- Closes the back of a floating deburring head and carries it on a robot. Datum: head axis, front face.
- In front: a shell, 98 outside and 80 bore; six M4 clamping screws at radius 44.25 from 30°, one 3 mm dowel at 180°.
- Inside the shell: an air cylinder ring, 79.94 across, reaching 2 mm past the front face. Three M3 screws at radius 33.5 (0°, 112.5°, 247.5°). It takes air at radius 36.3, -67.5°.
- Behind: an 80 mm end ring, pilot 52.94 x 1.5, six M3 screws at radius 29.5 from 30°; an M5 air fitting at radius 43, -67.5°, 6.2 bar.
- A rocking spindle sweeps 52.5 mm inside; its cable and hose need clips.
- Robot: ISO 9409-1-31.5-4-M5, facing forward, beside the head at 90°; wrist 80 mm across. A 16.05 mm centring shank and a 5 mm dowel locate it.
- 75 N sideways, 175 mm ahead of the robot's face. 300 yearly.

Body end and robot mount become one plate, so no joint lies between them. It is milled from 11 mm of 6061-T6 and anodised black.

The flange centre stands 81 mm from the axis: half the end ring and half the wrist make 80, which leaves 1 mm. The arm is 38 mm wide, with 8 mm root radii. Its narrowest section, through the 16 mm bore, leaves 22 mm, and 75 x 175 / (22 x 11² / 6) = 30 MPa, low for this alloy.

An 80 mm recess, 2 mm deep, seats the cylinder ring. The 53 mm bore passes the swinging spindle and takes the end ring's pilot.

Air has to move from radius 43 inward to 36.3. A 2.5 mm hole drilled in from the rim joins the port to a short forward drilling, and its mouth is tapped M5 for a plug. Screw heads sink into counterbores, so the end ring lies flat. Two spare M4 holes take clips for cable and hose.

The part in build123d (millimetres):

```python
"""Rear plate."""

import math
from collections import namedtuple
from build123d import *

class Round(float):
    """In a turned outline: this corner is rounded. A plain number there is a chamfer."""


class Dome(float):
    """In a turned outline: the point is reached along a sphere of this radius."""


Holes = namedtuple("Holes", "radius count first")  # a bolt circle; first: the angle of its first hole
Tapped = namedtuple("Tapped", "d pitch depth drilled")


def sin(angle):
    return math.sin(math.radians(angle))


def cos(angle):
    return math.cos(math.radians(angle))


def tan(angle):
    return math.tan(math.radians(angle))


def polar(radius, angle):
    return radius * cos(angle), radius * sin(angle)


def angles(circle):
    return [circle.first + 360 * k / circle.count for k in range(circle.count)]


def spots(circle):
    return [polar(circle.radius, a) for a in angles(circle)]


PLATE_Z = 164
BACK_Z = 175
BODY_D = 98
CHAMBER_D = 80
EDGE, LEAD_IN = 0.3, 0.5
CLEAR = {2: 2.4, 3: 3.4, 4: 4.5, 5: 5.5}
TIE_BOLTS = Holes(44.25, 6, 30)
TIE_HEAD_D = 7.5
TIE_HEAD_DEPTH = 4.5
DOWEL_DEPTH = 4.7
DOWEL_TIGHT = 2.99
REAR_DOWEL = (-TIE_BOLTS.radius, 0)
PLATE_T = BACK_Z - PLATE_Z
ARM_W, ARM_REACH, ARM_ROOT, ARM_CORNER = 38, 97, 8, 1
FLOAT_D, RECESS_L = 53, 2  # room for the rocking barrel, and the seat of the cylinder ring
FLANGE_Y = 81
FLANGE_BOLTS = Holes(15.75, 4, 45)
FLANGE_BORE = 16
FLANGE_DOWEL, FLANGE_DOWEL_L, FLANGE_DOWEL_PROUD, FLANGE_DOWEL_AT = 5, 10, 4, (0, FLANGE_Y - FLANGE_BOLTS.radius)
FLANGE_DOWEL_TIGHT, FLANGE_DOWEL_DEPTH = FLANGE_DOWEL - 0.01, FLANGE_DOWEL_L - FLANGE_DOWEL_PROUD + 0.7
CLIPS, CLIP_TAP = [polar(TIE_BOLTS.radius, a) for a in (60, 120)], Tapped(4, 0.7, 7, 8.5)  # for the clips that hold the slack loops of cable and hose
PORT_R, PORT_ANGLE, PORT_TAP = 43, -67.5, Tapped(5, 0.8, 4.7, 6.5)  # M5 port for the float air
CROSS_Z, CROSS_D, CROSS_TAP = 4.5, 2.5, Tapped(5, 0.8, 6.5, 7.8)
SPOT_D = 7.5
SPOT_DEPTH = 0.3
FEED_R = 36.3
FEED_D = 2
CROSS_L = BODY_D / 2 - FEED_R + 1.2
RING_SCREW_R, RING_SCREW_ANGLES = 33.5, (0, 112.5, 247.5)  # between cylinders, and uneven so that the ring fits one way
RING_SCREWS = [polar(RING_SCREW_R, a) for a in RING_SCREW_ANGLES]
RING_HEAD_D = 6
RING_HEAD_DEPTH = 3.3
REAR_SCREWS = Holes(29.5, 6, 30)


def chain(points, inside=False):
    """A turned outline (diameter, z) with its corners worked in, from face to face: (radius, z, the centre of the arc that ends here)."""
    corners = [Vector(p[0] / 2, p[1]) for p in points]
    face = Vector(9 if inside else -9, 0)
    around, nodes = [corners[0] + face, *corners, corners[-1] + face], []
    for before, at, after, point in zip(around, around[1:], around[2:], points):
        how = point[2] if len(point) > 2 else 0
        a, b = (before - at).normalized(), (after - at).normalized()
        if isinstance(how, Dome):
            rise = math.sqrt(how**2 - at.X**2)
            centre = min((at.Y - rise, at.Y + rise), key=lambda z: abs(math.hypot(before.X, before.Y - z) - how))
            nodes.append((at, Vector(0, centre)))
        elif isinstance(how, Round):
            half = a.get_angle(b) / 2
            nodes += [(at + a * how / tan(half), None), (at + b * how / tan(half), at + (a + b).normalized() * how / sin(half))]
        else:
            nodes += [(at + a * how, None), (at + b * how, None)] if how else [(at, None)]
    return [(p.X, p.Y, c and (c.X, c.Y)) for p, c in nodes]


def section(outside, inside=None):
    """The half section between two turned outlines, to revolve about z."""
    sides = chain(outside), chain(inside or [(0, outside[0][1]), (0, outside[-1][1])], inside=True)
    edges = []
    for nodes in sides:
        for (r0, z0, _), (r1, z1, centre) in zip(nodes, nodes[1:]):
            a, b = Vector(r0, 0, z0), Vector(r1, 0, z1)
            if centre:
                c = Vector(centre[0], 0, centre[1])
                edges.append(Edge.make_three_point_arc(a, c + (a + b - c * 2).normalized() * (a - c).length, b))
            elif (a - b).length > 1e-6:
                edges.append(Edge.make_line(a, b))
    for end in (0, -1):
        a, b = (Vector(nodes[end][0], 0, nodes[end][1]) for nodes in sides)
        if (a - b).length > 1e-6:
            edges.append(Edge.make_line(a, b))
    return Face(Wire.combine(edges)[0])


def drilled(d, depth, place, point=118):
    """A drilled hole that goes in from a place, against that place's z."""
    with BuildPart(mode=Mode.PRIVATE) as hole:
        revolve(section([(0, -depth - d / 2 / tan(point / 2)), (d, -depth), (d, 1)] if point < 180 else [(d, -depth), (d, 1)]), Axis.Z)
    return place * hole.part


def tapped(tap, place):
    """A blind tapped hole: its thread plain at the major diameter, and the tap drill's hole beyond it."""
    return [drilled(tap.d - tap.pitch, tap.drilled, place), drilled(tap.d, tap.depth, place, 180)]


def above(at, z):
    return Pos(*at, z)


def below(at, z):
    return Pos(*at, z) * Rot(180, 0, 0)


def radial(radius, angle, z):
    """A place whose z points away from the head's axis."""
    return Rot(0, 0, angle) * Pos(radius, 0, z) * Rot(0, 90, 0)


def plate_outline():
    with BuildSketch(mode=Mode.PRIVATE) as outline:
        Circle(BODY_D / 2)
        Rectangle(ARM_W, ARM_REACH, align=(Align.CENTER, Align.MIN))
        fillet([v for v in outline.vertices() if 0 < v.Y < BODY_D / 2], ARM_ROOT)
        fillet(outline.vertices().group_by(Axis.Y)[-1], ARM_CORNER)
    return outline.sketch


with BuildPart() as plate:
    extrude(plate_outline(), PLATE_T)
    Hole(FLOAT_D / 2)
    Hole(CHAMBER_D / 2, RECESS_L)
    with Locations((0, FLANGE_Y)):
        Hole(FLANGE_BORE / 2)
    faces = plate.faces().filter_by(Plane.XY).sort_by(Axis.Z)
    chamfer(faces[0].edges(), EDGE)
    chamfer(plate.faces().sort_by(Axis.Z)[-1].edges(), LEAD_IN)
    with Locations((0, FLANGE_Y, PLATE_T)):
        with Locations(*spots(FLANGE_BOLTS)):
            Hole(CLEAR[5] / 2)
    add(drilled(FLANGE_DOWEL_TIGHT, FLANGE_DOWEL_DEPTH, above(FLANGE_DOWEL_AT, PLATE_T)), mode=Mode.SUBTRACT)
    for at in CLIPS:
        add(tapped(CLIP_TAP, above(at, PLATE_T)), mode=Mode.SUBTRACT)
    with Locations((0, 0, PLATE_T)):
        with Locations(*spots(TIE_BOLTS)):
            CounterBoreHole(CLEAR[4] / 2, TIE_HEAD_D / 2, TIE_HEAD_DEPTH)
        with Locations(*RING_SCREWS):
            CounterBoreHole(CLEAR[3] / 2, RING_HEAD_D / 2, RING_HEAD_DEPTH)
        with Locations(*spots(REAR_SCREWS)):
            Hole(3 / 2)
    add(drilled(DOWEL_TIGHT, DOWEL_DEPTH, below(REAR_DOWEL, 0)), mode=Mode.SUBTRACT)
    # The float air goes down the port, inward along the plugged cross hole, and forward into the cylinder ring
    cross = radial(BODY_D / 2, PORT_ANGLE, CROSS_Z)
    add(tapped(PORT_TAP, above(polar(PORT_R, PORT_ANGLE), PLATE_T)), mode=Mode.SUBTRACT)
    add([drilled(SPOT_D, SPOT_DEPTH, cross, 180), *tapped(CROSS_TAP, cross), drilled(CROSS_D, CROSS_L, cross)], mode=Mode.SUBTRACT)
    add(drilled(FEED_D, CROSS_Z, below(polar(FEED_R, PORT_ANGLE), 0)), mode=Mode.SUBTRACT)

result = plate.part
```
